- Shields the body of a hull crawler from knocks and snags. Water may flood it.
- Datum: the hull under the body's middle; y along the body; z off the hull.
- Rests on four M4 pillars at x = ±83, y = ±212, tops at z = 244.
- Foam blocks reach x = ±187 between y = -35 and 45, up to z = 214.
- At both ends brackets and cables pass out, within x = ±60, up to z = 222. Bracket plates stand at y = ±225 above that.
- Safety eye: two 10 mm spacers cross the -x side at y = -79 and -25, z = 220, between faces at x = -187 and -192. The cover must carry none of its load.
- Stop key: 30 mm across, pulled out toward -x at y = -104, z = 197.
- Feet with gears move beneath. When a foot is fully lifted, its screw heads, 9.5 mm across at x = ±77, y = ±230, rise to z = 154.8.
- Sun, salt water, handling. 30 a year.

A large, shallow shell at 30 a year suits vacuum forming: one simple tool, no mould. ASA stands sun and salt water.

The cover is 388 by 452 mm at its rim and 92 mm deep. Flanks lean 3° so that it leaves the raised tool, and corners of 64 mm keep the sheet from thinning there. The wall is 1.9 mm. The foam blocks' upper edges end about 2 mm behind the long sides and back them when something hits.

A router cuts a notch, 124 mm wide and up to z = 224, in each end for brackets and cables. Above it the lean keeps the end walls some 3 mm from the bracket plates.

The rim lies at z = 154, but beside the notches that would clear the rounded screw heads of a lifted foot by only 0.4 mm. The cover can shift 0.5 mm on its screws, and the router errs too, so they might touch. Both end walls are therefore trimmed at z = 157 out to x = ±120, which is 2.2 mm above the heads' tops.

Holes of 12 mm pass the eye's spacers with 1 mm all round. The eye thus clamps on metal, and the wall floats between. A 36 mm hole frees the stop key. A 5 mm hole in the top vents air as it floods.

The model, in FreeCAD:

```python
"""Cover."""

import math
import FreeCAD as App
import Part
from FreeCAD import Vector

CHASSIS_TOP = 230
LID_TOP, COVER_POST = CHASSIS_TOP + 4, 10
COVER_W, COVER_L, COVER_CORNER, COVER_EDGE, COVER_SCREWS = 388, 452, 64, 5, (166, 424)
COVER_VENT = (105, -101)
COVER_Z, COVER_T, COVER_DRAFT, NOTCH_W, NOTCH_TOP = 154, 1.9, 3, 124, 224
END_TRIM_W, END_TRIM_Z = 240, 157
COVER_TOP = LID_TOP + COVER_POST + COVER_T
EYE_X = -192
EYE_Y = -52
EYE_Z = 215
EYE_T = 10
EYE_BOLTS = 54
SWITCH_AT = (-168, -104)
SWITCH_DROP = 18
KEY_HOLE = 36


def four(across, along, y=0):
    return [(i * across / 2, y + j * along / 2) for j in (1, -1) for i in (-1, 1)]


def bore(d, seat, z0, z1):
    """A cutter along -x, from z0 to z1 outwards of its seat."""
    return Part.makeCylinder(d / 2, z1 - z0, seat + Vector(-z0, 0, 0), Vector(-1, 0, 0))


def rounded_rectangle(width, length, radius, z):
    x, y = width / 2 - radius, length / 2 - radius
    corners = [(x, y, 0), (-x, y, 90), (-x, -y, 180), (x, -y, 270)]
    arcs = [Part.makeCircle(radius, Vector(cx, cy, z), Vector(0, 0, 1), a, a + 90) for cx, cy, a in corners]
    edges = []
    for i, arc in enumerate(arcs):
        following = arcs[(i + 1) % 4]
        edges += [arc, Part.makeLine(arc.Vertexes[-1].Point, following.Vertexes[0].Point)]
    return Part.Wire(edges)


def cover_body(inset):
    """The cover as a solid, less inset all round."""
    top = COVER_TOP - inset
    sections = []
    for z in (COVER_Z, top):
        less = inset + (z - COVER_Z) * math.tan(math.radians(COVER_DRAFT))
        sections.append(rounded_rectangle(COVER_W - 2 * less, COVER_L - 2 * less, COVER_CORNER - less, z))
    body = Part.makeLoft(sections, True, True)
    top_edges = [e for e in body.Edges if e.CenterOfMass.z > top - 0.1]
    return body.makeFillet(COVER_EDGE - inset, top_edges)


KEY_SEAT = Vector(*SWITCH_AT, EYE_Z - SWITCH_DROP)
EYE_HOLES = [Vector(EYE_X, EYE_Y + side * EYE_BOLTS / 2, EYE_Z + EYE_T / 2) for side in (-1, 1)]

cover = cover_body(0).cut(cover_body(COVER_T))

# for the brackets and cables
notch = Part.makeBox(NOTCH_W, COVER_L + 2, NOTCH_TOP - COVER_Z, Vector(-NOTCH_W / 2, -COVER_L / 2 - 1, COVER_Z))
cover = cover.cut(notch)
# clears the screw heads of a lifted foot
end_trim = Part.makeBox(END_TRIM_W, COVER_L + 2, END_TRIM_Z - COVER_Z, Vector(-END_TRIM_W / 2, -COVER_L / 2 - 1, COVER_Z))
cover = cover.cut(end_trim)

for x, y in four(*COVER_SCREWS) + [COVER_VENT]:
    cover = cover.cut(Part.makeCylinder(2.5, COVER_T, Vector(x, y, COVER_TOP - COVER_T)))

for seat in EYE_HOLES:
    cover = cover.cut(bore(12, seat, -8, 2))

# the stop key is pulled from the flank, far from gears and feet
cover = cover.cut(bore(KEY_HOLE, KEY_SEAT, 0, KEY_HOLE))

result = cover
Part.show(result)
```
